Liquid enters and leaves a small upright bottle through this part. No more than 2 mL may stay behind, and the flow of 1 mL/s must never be blocked by the floor.

Measure from the bottle's inner floor:
- It hangs on a plain spigot, 4 to 4.15 mm across and 9.5 mm long, 7 mm off the axis. The spigot's root is 95.2 mm up.
- It passes a throat 18.5 mm wide, about 58 to 64 mm up.
- Below is a 37.4 mm square room with a section of 1,385 mm². The middle of the floor bulges up by 1 mm over a 21 mm circle.

We stock soft tubing of 3.2 mm bore and 6.4 mm outside, which suits the spigot. The part touches the product, is gamma sterilised and is fitted by hand, without glue. Build rate: 20,000 a year.

A stiff, straight pipe would end over the bulge, above the lowest liquid. Soft tubing can curl round and lie beside it, and it bends through the throat at assembly. I use the stock size in TPE, extruded and cut to about 108 mm. The spigot stretches its bore by a quarter, so it holds without glue.

The bends have radii of 15 mm or more to keep the tube from kinking. The last leg meets the floor at about 40°, so its mouth is some 8 mm long.

A level cut there would lie flat and could seal itself. The tip is cut in a jig to an arch of 25 mm diameter instead. The end nearer the bend rests on the floor, and the middle stands 1 mm clear. One millimetre over the whole floor is 1.4 mL; less the bulge and the rounded edges, about 1.1 mL stays behind.

The model, in OpenSCAD:

```openscad
// Dip tube, as it lies in the bottle. z = 0 is the plane on which the bottle stands; its inner floor is at z = WALL.

$fn = 96;

WALL = 2;
CAP_H = 28.5;
CAP_Z = 67.5;
CAP_TOP = CAP_Z + CAP_H;
BOSS_H = 3;
INSERT_WALL = 1.8;
PORT_X = 7;
TUBE_D = 6.4;  // drawn at its free size also where the spigot stretches it
TUBE_BORE = 3.2;
DIP_Z = CAP_TOP + BOSS_H - INSERT_WALL;
DIP_PATH = [[PORT_X, 0, DIP_Z], [PORT_X, 0, 81], [5.3, 0, 67], [5.3, 0, 46.5], [-20, -7, 15], [-4.2, -13, 1]];
DIP_RADII = [30, 30, 24, 15];
NOTCH_D = 25;  // an arched cut lays the dip tube's mouth on the floor and keeps it open; 1.1 mL stay behind
NOTCH_AT = [-6, -12.3, WALL + 1];

SIDES = 48;     // facets around the tube
BEND_STEP = 3;  // degrees of bend per facet
eps = 0.01;

function unit(v) = v / norm(v);

// The bend at corner b, as [point, direction] pairs.
function bend(a, b, c, r) =
    let (
        u = unit(b - a),
        v = unit(c - b),
        turn = acos(u * v),
        inward = unit(v - (u * v) * u),
        start = b - r * tan(turn / 2) * u,
        steps = ceil(turn / BEND_STEP)
    )
    [for (i = [0 : steps])
        let (t = turn * i / steps)
        [start + r * (sin(t) * u + (1 - cos(t)) * inward), cos(t) * u + sin(t) * inward]];

// The whole line with rounded corners, lengthened by over at both ends.
function rounded_path(corners, radii, over = 0) =
    let (
        n = len(corners),
        first = unit(corners[1] - corners[0]),
        last = unit(corners[n - 1] - corners[n - 2])
    )
    [
        [corners[0] - over * first, first],
        for (i = [1 : n - 2]) each bend(corners[i - 1], corners[i], corners[i + 1], radii[i - 1]),
        [corners[n - 1] + over * last, last]
    ];

// A round rod along the path; the path must not run parallel to y.
module rod(path, d) {
    n = len(path);
    points = [
        for (p = path)
            let (x = unit(cross([0, 1, 0], p[1])), y = cross(p[1], x))
            for (j = [0 : SIDES - 1])
                let (a = 360 * j / SIDES)
                p[0] + d / 2 * (cos(a) * x + sin(a) * y)
    ];
    faces = [
        [for (j = [0 : SIDES - 1]) j],
        [for (j = [SIDES - 1 : -1 : 0]) (n - 1) * SIDES + j],
        for (i = [0 : n - 2], j = [0 : SIDES - 1])
            let (a = i * SIDES, b = a + SIDES, k = (j + 1) % SIDES)
            each [[a + k, a + j, b + j], [a + k, b + j, b + k]]
    ];
    polyhedron(points, faces, convexity = 6);
}

// A length of soft tubing, as it lies.
module tubing(corners, radii) {
    difference() {
        rod(rounded_path(corners, radii), TUBE_D);
        rod(rounded_path(corners, radii, eps), TUBE_BORE);
    }
}

// The arched cut: level, and square to the tube's last leg.
module dip_notch() {
    across = cross(DIP_PATH[5] - DIP_PATH[4], [0, 0, 1]);
    translate(NOTCH_AT - [0, 0, NOTCH_D / 2])
        rotate([0, 90, atan2(across[1], across[0])])
            cylinder(d = NOTCH_D, h = 2 * TUBE_D, center = true);
}

difference() {
    tubing(DIP_PATH, DIP_RADII);
    dip_notch();
}
```
